- Houses the last gear of a robot's wrist, between the wrist body and the cap that holds the tool bearing.
- Datum: the wrist centre; distances run along the tool axis.
- Wrist body: flat face at 34 mm, 59 across, with four M3 threads on a 49 mm circle. Long screws come through the cap and this piece. An O-ring around the gear's ring, in a groove out to 44 mm across, seals against this piece's face.
- Gear's toothed ring: 40 mm across, from 31 to 36, 3 mm of it sunk in the wrist; six M2.5 screws on a 35 mm circle enter from its side.
- Gear's cup: 27.7 mm across, turning, from 36 to 53.
- Tool bearing: outer ring 41 mm, face at 54.7, clear inside 36.5. The cap surrounds it from 53.2, 56 across, with a bore of 41 N7 (40.967 to 40.992).
- The long screws must clamp that outer ring.
- Load: 18 N m bending, 8.3 N m torque. Visible.
- 200 a year.

All the fits lie on one axis, so this is a lathe part. A 40.02 mm recess, 2 mm deep, takes the part of the toothed ring that stands out of the wrist. The ring then centres the nose on the wrist, and no other pilot is needed.

Behind it the bore is 30 mm, which gives the turning cup 1.1 mm all round and leaves metal for the six blind M2.5 threads.

At the front a 40.96 mm spigot reaches 54.7 and presses on the bearing's outer ring. The shoulder behind it stops at 53.0, 0.2 mm from the cap, so the four long screws clamp the ring and not the cap. A spigot of 40.98 could be 0.013 mm too large for the cap's bore at its smallest, 40.967, and bind there. So it is turned to 40.96, +0/-0.01, which leaves 0.007 to 0.042 mm of play.

Outside it starts at 60 mm, just over the wrist's 59, and narrows to the cap's 56, with 1.8 mm left beside the screw holes. Under 18 N m even the thin spigot sees only about 7 MPa, so 7075 is chosen for low mass at the arm's end. It is painted black.

CAD program (FreeCAD, mm):

```python
"""Nose."""

import math
import FreeCAD as App
import Part
from FreeCAD import Vector


def polar(r, angle, centre=(0, 0)):
    return centre[0] + r * math.cos(math.radians(angle)), centre[1] + r * math.sin(math.radians(angle))


def ring(pcd, count, first=0, centre=(0, 0)):
    return [polar(pcd / 2, first + 360 * k / count, centre) for k in range(count)]


NOSE_X = 34
NOSE_D = 60


def lathe(profile):
    """A profile of (diameter, z) revolved about z."""
    points = [Vector(d / 2, 0, z) for d, z in profile]
    face = Part.Face(Part.makePolygon(points + points[:1]))
    return face.revolve(Vector(0, 0, 0), Vector(0, 0, 1), 360)


PITCH = {2.5: 0.45}
CLEAR = {3: 3.4}
LEAD_IN = 0.4
SLIP = 0.02

# strain-wave component set with a plain wave generator
CUP11_OD = 40
CUP11_PCD = 35
CUP11_SCREW = 2.5
CUP11_LOW = 17.2
CUP_SCREWS = 6
BEARING = {"RB2508": (25, 41, 8)}
J6_SEAT = 36
J6_OUT = J6_SEAT + CUP11_LOW
NOSE_WAIST = 56
NOSE_JOINT = 53
NOSE_PCD = 49
TOOL_BEARING = J6_OUT + 1.5
SPIGOT_D = BEARING["RB2508"][1] - 0.04  # +0/-0.01, to enter the cap's N7 bore at its smallest, 40.967
NOSE_SCREWS = ring(NOSE_PCD, 4, 45)
SEAT_D = CUP11_OD + SLIP
BORE_D = 30
RECESS_D = 36.5
RECESS_Z = 52

# The half section, with its outer corners broken
blank = lathe([
    # outside, upwards
    (NOSE_D - 2 * LEAD_IN, NOSE_X),
    (NOSE_D, NOSE_X + LEAD_IN),
    (NOSE_D, 43),
    (NOSE_WAIST, 46),
    (NOSE_WAIST, NOSE_JOINT - LEAD_IN),
    (NOSE_WAIST - 2 * LEAD_IN, NOSE_JOINT),
    (SPIGOT_D, NOSE_JOINT),
    (SPIGOT_D, TOOL_BEARING - LEAD_IN),
    (SPIGOT_D - 2 * LEAD_IN, TOOL_BEARING),
    # inside, downwards
    (RECESS_D + 2 * LEAD_IN, TOOL_BEARING),
    (RECESS_D, TOOL_BEARING - LEAD_IN),
    (RECESS_D, RECESS_Z),
    (BORE_D + 2 * LEAD_IN, RECESS_Z),
    (BORE_D, RECESS_Z - LEAD_IN),
    (BORE_D, J6_SEAT + LEAD_IN),
    (BORE_D + 2 * LEAD_IN, J6_SEAT),
    (SEAT_D, J6_SEAT),
    (SEAT_D, NOSE_X + LEAD_IN),
    (SEAT_D + 2 * LEAD_IN, NOSE_X),
])

# Clearance holes, right through the flange
drills = [Part.makeCylinder(CLEAR[3] / 2, NOSE_JOINT - NOSE_X, Vector(x, y, NOSE_X)) for x, y in NOSE_SCREWS]

# Blind tapped holes, up from the cup's seat, each with its deeper core hole
TAP_DEPTH = 6
core_d = CUP11_SCREW - PITCH[CUP11_SCREW]
drilled = TAP_DEPTH + 3 * PITCH[CUP11_SCREW]
taps = []
for x, y in ring(CUP11_PCD, CUP_SCREWS):
    thread = Part.makeCylinder(CUP11_SCREW / 2, TAP_DEPTH, Vector(x, y, J6_SEAT))
    core = Part.makeCylinder(core_d / 2, drilled, Vector(x, y, J6_SEAT))
    taps.append(thread.fuse(core).removeSplitter())

result = blank.cut(drills + taps)
Part.show(result)
```
